We need 8,000 of these a year. Each one props up the heel of a clamping strap on a cast-iron machine table and sets the strap's height. Heights are from the table.

- The strap is 20 mm thick, and its underside must be settable anywhere from 12 to 34 mm.
- It has an upright M12 x 1.75 through thread. A 13 mm counterbore, 3 mm deep, opens the thread at the underside.
- The part enters the strap from below. At its lowest setting it should seat squarely against the underside.
- Load: 12.5 kN straight down, with a margin on yield of 1.5. Average pressure on unslotted table 15 MPa at most.
- Adjusted unloaded, by bare fingers at table level or with a 6 mm hexagon key from above. The setting must not creep under load.
- Room around the axis below the strap: 45 mm diameter.
- Coolant, chips and oil; the clamp is oiled regularly.

Table pressure decides the foot. At 36 mm diameter with chamfered edges, the sole is 34.8 mm across and carries 12,500 / 951 = 13 MPa. A 33 mm foot with the same chamfers would reach 15.7 MPa.

A broad foot on a thin stem wastes most of a turned bar, so the blank is cold-headed from 23MnB4 wire and the thread is rolled. The foot is then turned and knurled for the fingers. Hardened to class 8.8, the thread's core sees 12,500 / 76 = 164 MPa against a yield of 640.

Foot and collar are 8 + 2 = 10 mm high, below the 12 mm asked. The 20 mm collar seats around the counterbore, which also clears the thread's run-out and the 0.8 mm root radius. The 49 mm stem fills the strap's thread up to a height of 38 mm. Its top has a 6.1 mm hexagon socket, 5 mm deep, for the key. The thread's 2.9° lead angle keeps the setting by friction. The blackened surface relies on the oiling.

The model, in FreeCAD:

```python
"""Support screw."""

import math

import FreeCAD as App
import Part
from FreeCAD import Vector

THREAD_D = 12
PITCH = 1.75
BLANK_D = 10.75  # the middle of the 6g pitch diameter
FOOT_D, FOOT_H, FOOT_CHAMFER = 36, 8, 0.6
COLLAR_D, COLLAR_H = 20, 2
KNURL_TEETH, KNURL_DEPTH = 120, 0.4
STEM_L, STEM_TIP, STEM_FILLET = 49, 1, 0.8
SOCKET_AF, SOCKET_MOUTH_D = 6.1, 7.4
SOCKET_DEPTH = 5
STEM_Z = FOOT_H + COLLAR_H
STEM_TOP = STEM_Z + STEM_L


def polar(radius, angle, z=0):
    a = math.radians(angle)
    return Vector(radius * math.cos(a), radius * math.sin(a), z)


def prism(points, height):
    face = Part.Face(Part.makePolygon(points + points[:1]))
    return face.extrude(Vector(0, 0, height))


# flat sole, in one piece with the stem
screw = Part.makeCylinder(FOOT_D / 2 + KNURL_DEPTH, FOOT_H)
rims = [e for e in screw.Edges if isinstance(e.Curve, Part.Circle)]
screw = screw.makeChamfer(FOOT_CHAMFER + KNURL_DEPTH, rims)

# straight knurl: crests and roots in turn
knurl = [polar(FOOT_D / 2 - KNURL_DEPTH * (k % 2), k * 180 / KNURL_TEETH) for k in range(2 * KNURL_TEETH)]
screw = screw.common(prism(knurl, FOOT_H))

collar = Part.makeCylinder(COLLAR_D / 2, STEM_Z)
blank = Part.makeCylinder(BLANK_D / 2, STEM_TOP)
screw = screw.fuse([collar, blank]).removeSplitter()
stem_root = [
    e for e in screw.Edges
    if isinstance(e.Curve, Part.Circle)
    and abs(e.CenterOfMass.z - STEM_Z) < 1e-4
    and abs(e.Curve.Radius - BLANK_D / 2) < 1e-4
]
screw = screw.makeFillet(STEM_FILLET, stem_root)

# the thread runs out one pitch above the collar
thread = Part.makeCylinder(THREAD_D / 2, STEM_L - PITCH, Vector(0, 0, STEM_Z + PITCH))
screw = screw.fuse(thread).removeSplitter()
tip = [e for e in screw.Edges if abs(e.CenterOfMass.z - STEM_TOP) < 1e-4]
screw = screw.makeChamfer(STEM_TIP, tip)

# hexagon socket with a 90 degree countersunk mouth
corner_r = SOCKET_AF / 2 / math.cos(math.radians(30))
socket = prism([polar(corner_r, 60 * k, STEM_TOP) for k in range(6)], -SOCKET_DEPTH)
mouth = Part.makeCone(SOCKET_MOUTH_D / 2, 0, SOCKET_MOUTH_D / 2, Vector(0, 0, STEM_TOP), Vector(0, 0, -1))
screw = screw.cut(socket).cut(mouth)

result = screw
Part.show(result)
```
